- Carries a lift's rope drum, its gear and its brake. Datum: the encoder end, in mm along the shaft.
- Ball bearings, 15 mm bore: 3.5 to 10.5, 479.5 to 486.5 and 505.5 to 512.5.
- Parts with 14 mm hexagon bores: drum flanges, 195 to 210 and 280 to 295; gear, 486.5 to 505; brake hub, 515 to 525. The gear's set screws fix the shaft endways.
- Spacer tubes, 15.6 mm bore, keep the drum in place between the bearings: 10.5 to 195 and 295 to 479.5, each with 0.3 mm of play.
- A magnet, 6 mm across and 3 mm long, sits on the axis and must stand 2 mm beyond the end.
- Ropes pull across the drum with 225 N in use and 1 kN with the winch stalled at 25 N m.
- Room: 530 mm in all.
- Our lathe cannot take a bar this long.
- 2 a year.

Hexagon bores of 14 mm and bearings of 15 mm can share one section: a 14 mm hexagon with its corners rounded to 15. I keep it the same from end to end, 526 mm long, so every part slides on and no shoulder is needed.

The long span decides the material. With the ropes near one flange, a stalled winch bends the shaft with about 116 N m, or 116,000/293 = 400 MPa. Hexagon bar of 42CrMo4, as sold at 30 HRC, stands that. In use it bends by about 1 mm; aluminium would bend three times as far. At stall it is about 5 mm, less what the drum stiffens.

Since the lathe is too short, the corners are milled down and then ground to the bearings' size.

The magnet's pocket is only 1 mm deep, because steel round the magnet would draw its field away from the sensor.

The model, in build123d:

```python
"""Drum shaft. Rounded hexagon from end to end, with a pocket for the encoder's magnet. The gear's set screws locate it."""

from build123d import *

PLATE = 6
HEX, HEX_ROUND = 14, 15
MAGNET = 6
MAGNET_SUNK = 1
FLANGE_T = 1.5
RAIL_D = 275  # from the machine's centre plane to the inner face of the side rail
WINCH_SPACER_L = 20
WINCH_BAR_D = RAIL_D - WINCH_SPACER_L - PLATE
WINCH_END_D = WINCH_BAR_D + PLATE + 2 * FLANGE_T
BRAKE_HUB_Z = (2, 12)
DRUM_SHAFT_L = WINCH_END_D + WINCH_BAR_D + PLATE + BRAKE_HUB_Z[1] + 1


def hexagon(across_flats):
    with BuildSketch() as section:
        RegularPolygon(across_flats / 2, 6, major_radius=False)
    return section.sketch


def half_section(points):
    """An outline of (radius, z) points, to be revolved about z."""
    with BuildSketch(Plane.XZ) as section:
        Polygon(*points, align=None)
    return section.sketch.faces()[0]


pocket = MAGNET / 2 + 0.05
with BuildPart() as shaft:
    with BuildSketch():
        add(hexagon(HEX))
        Circle(HEX_ROUND / 2, mode=Mode.INTERSECT)
    extrude(amount=DRUM_SHAFT_L)
    revolve(half_section([(0, 0), (pocket, 0), (pocket, MAGNET_SUNK), (0, MAGNET_SUNK + 0.6 * pocket)]), Axis.Z, mode=Mode.SUBTRACT)

result = shaft.part
```
